- Leads three AWG20 motor wires up through a metal plate, and keeps them off a brake star that spins under it at 3,030 rpm.
- Datum: the plate's upper face, at the centre of its notch's round inner end.
- Plate: 3.5 thick. The notch is open outward, and 7.1 mm wide at the plate's underside and 7.6 at its upper face.
- Circuit board: underside at +11.6, with a 6 mm notch above the plate's.
- Star: from −4.5 to −6.0; its tips pass 5.5 mm inward of the centre.
- Housing wall: outward of the notch, 2.2 mm from the centre at −7.5. At −3.5 it steps out to 3.55, which leaves the ledge that the plate lies on.
- The wires are already fixed to the motor when this goes in, and there is no room for screws.
- Warm and dry; 9,000 a year.

Since the wires are already in place, the guard is a U that slips round them from the inner side, with a channel 4.8 mm wide. The housing wall closes the open side; the legs stop 1.9 mm out, just short of it below the plate. From the ledge up the gap is 1.65 mm, but no star runs there.

Below the plate's upper face the U is 6.8 mm wide and lines the notch as far as its legs reach. Beyond them metal stays bare: the last 1.6 mm of the notch's sides, and the edge of the housing's ledge under the plate, 2.3 mm out. The wires can touch both, so these edges must be broken by 0.3 mm before the wires go in. It runs down 7.5 mm, 1.5 past the star's lower face, and its outside stays 2.1 mm from the tips.

Above, the wall thickens by 0.7 mm to make a shoulder that lies on the plate, by only 0.3 mm a side: under it the notch's upper edge must not be broken. This part is 11.5 mm high and wider than the board's notch, so the board holds it down with 0.1 mm of play and no screw is needed.

PA6 is tough and insulates. The mould parts at the shoulder, and the walls taper 0.6° both ways from there.

CAD program (CadQuery, mm):

```python
"""Large lead guard."""

import cadquery as cq

STAR_THICKNESS = 1.5
SHIM, TRIM, CLUTCH_SPRING, PRESSURE_RING, LINING = 1, 0.3, 1.4, 1, 0.8  # the slip clutch under the star, from the shaft's shoulder up
CLUTCH_FLANGE = 1
CLUTCH_STEP = 0.5
CLUTCH_JOURNAL = TRIM + CLUTCH_SPRING + PRESSURE_RING + 2 * LINING + STAR_THICKNESS
CLUTCH_HUB = CLUTCH_JOURNAL + CLUTCH_FLANGE + CLUTCH_STEP
PIN_HEAD_HEIGHT = 2.5
PIN_STROKE = 3
PLATE = 3.5
WAVE_HEIGHT = 1.6
ENCODER_RING = 2
ENCODER_GAP = 1.4
GUARD_BORE, GUARD_WALL, GUARD_SHOULDER, GUARD_DROP, GUARD_LEG = 4.8, 1, 0.7, 4, 1.9  # the guard of the motor's leads

# heights in the joint, from the underside of the brake star
bearing_w = 7
star_z = 0
shim_z = star_z - LINING - PRESSURE_RING - CLUTCH_SPRING - TRIM - SHIM
rear_z = shim_z + SHIM + CLUTCH_HUB
pin_z = star_z - 0.5 - PIN_HEAD_HEIGHT
plate_z = pin_z + PIN_HEAD_HEIGHT + PIN_STROKE
lip_z = rear_z + bearing_w + WAVE_HEIGHT
hub_z = lip_z + 1.3
ring_z = hub_z + 0.5
board_z = ring_z + ENCODER_RING + ENCODER_GAP


def guard_part(wall, length):
    """A U round the leads, open towards +x, that narrows away from z = 0"""
    inner = GUARD_BORE / 2
    outer = inner + wall
    return (
        cq.Workplane("XY")
        .moveTo(GUARD_LEG, outer)
        .lineTo(0, outer)
        .threePointArc((-outer, 0), (0, -outer))
        .lineTo(GUARD_LEG, -outer)
        .lineTo(GUARD_LEG, -inner)
        .lineTo(0, -inner)
        .threePointArc((-inner, 0), (0, inner))
        .lineTo(GUARD_LEG, inner)
        .close()
        .extrude(length, taper=0.6)
    )


def make_lead_guard():
    """Lines the plate's notch and fences the motor's leads off from the brake star; its shoulder lies on the plate, at z = 0, and the board holds it down"""
    fence = guard_part(GUARD_WALL + GUARD_SHOULDER, board_z - plate_z - PLATE - 0.1)
    lining = guard_part(GUARD_WALL, -PLATE - GUARD_DROP)
    return fence.union(lining)


result = make_lead_guard()
```
